Once per turn, a hollow shaft in a laser head must trip a slotted light barrier at a fixed angle, at up to 600 rpm; 300 of these trip rings are needed a year. The shaft is 19.98 mm across, and the ring is clamped on it between a 23 mm pulley hub, the datum, and a 22 mm spacer 11 mm above. The ring goes on from below, over a 20.01 mm bearing journal. A 2 mm pin, fitted before it, points out of the shaft 9.8 mm above the datum and marks the angle; the barrier's 2 mm slot is centred 4.5 mm above the datum and reaches in to 11.3 mm from the axis, with its closed end at 14.1 mm, and the housing's bore round the ring is 27 mm, with a window for the barrier 16 mm wide, from 0.3 to 8.7 mm above the datum. Belt dust from below should be kept from a bearing above, which has non-contact seals of its own.

The ring has two jobs at one height: to block light and to hold back dust. A single vane does the first fully and the second in part. It is 0.8 mm thick, with 0.6 mm free on each side in the barrier. At 26.6 mm across it runs 0.2 mm from the bore. At the barrier's window, a fifth of the way round, there is no wall, and dust can pass outside the vane; against that the bearing has only its own seals. To hold the dust back there too, the spacer must be given a plain disc, 26.6 mm across and without a notch: it sits above the window, where the 27 mm bore is whole again.

The notch is 2.2 mm wide. At radius 12.5 mm and 600 rpm it passes in 2.8 ms, ample for the barrier. It is milled in the same set-up as the pin's slot and in line with it, so the angle depends on no second clamping.

The hub is 22 mm outside, which leaves 0.3 mm to the barrier's tips. Aluminium keeps the turning mass low. Black anodising dulls it to the eye, but still reflects much of the barrier's infrared; it is the solid vane that blocks the light. The 20.03 mm bore slides over the journal with 0.02 mm to spare, and sits on the shaft with 0.05 mm.

CAD program (build123d, mm):

```python
"""Vane ring. Its notch, in line with its pin slot, is the home mark."""

from build123d import *

PIN_SLOT = 2.03
BEARING_BORE = 20
SLEEVE_BORE = 20.03
ABUTMENT_D = 22
BAFFLE_D = 26.6
TEETH_H = 13.2
PULLEY_L = 10.8
VANE_RING_H, VANE_RING_L = TEETH_H + PULLEY_L, 11
FORK_H, VANE_T, VANE_NOTCH_W, VANE_NOTCH_R = 28.5, 0.8, 2.2, 11.4
PIN_SLOT_DEPTH = 2.4
UP = (Align.CENTER, Align.CENTER, Align.MIN)
DOWN = (Align.CENTER, Align.CENTER, Align.MAX)


def upward(z):
    return Plane.XY.offset(z)


def counterclockwise(points):
    area = sum(a[0] * b[1] - a[1] * b[0] for a, b in zip(points, [*points[1:], points[0]]))
    return list(points) if area > 0 else list(points)[::-1]


def section(profile):
    """The half section of a turned piece."""
    with BuildSketch(Plane.XZ) as half:
        Polygon(*counterclockwise(profile), align=None)
    return half.sketch


def panel(x0, x1, y0, y1, r=0):
    """A rectangle between its sides, with round corners."""
    with BuildSketch() as outline:
        with Locations(((x0 + x1) / 2, (y0 + y1) / 2)):
            RectangleRounded(x1 - x0, y1 - y0, r) if r else Rectangle(x1 - x0, y1 - y0)
    return outline.sketch


def pin_slot(end, down=False):
    """A slot through a ring's wall on its +y side, which takes a key pin."""
    with Locations((0, BEARING_BORE / 2, end)):
        Box(PIN_SLOT, BEARING_BORE / 2, PIN_SLOT_DEPTH, align=UP if down else DOWN, mode=Mode.SUBTRACT)


VANE_UNDER = FORK_H - VANE_T / 2 - VANE_RING_H


def vane_ring_profile():
    a, hub, vane = SLEEVE_BORE / 2, ABUTMENT_D / 2, BAFFLE_D / 2
    return [(a, 0), (hub, 0), (hub, VANE_UNDER), (vane, VANE_UNDER), (vane, VANE_UNDER + VANE_T), (hub, VANE_UNDER + VANE_T),
            (hub, VANE_RING_L), (a + 0.2, VANE_RING_L), (a, VANE_RING_L - 0.2)]


def vane_notch():
    return panel(-VANE_NOTCH_W / 2, VANE_NOTCH_W / 2, VANE_NOTCH_R, BAFFLE_D / 2 + 2, VANE_NOTCH_W / 2 - 0.05)


with BuildPart() as ring:
    revolve(section(vane_ring_profile()), Axis.Z)
    extrude(upward(VANE_UNDER) * vane_notch(), amount=VANE_T, mode=Mode.SUBTRACT)
    pin_slot(VANE_RING_L)

result = ring.part
```
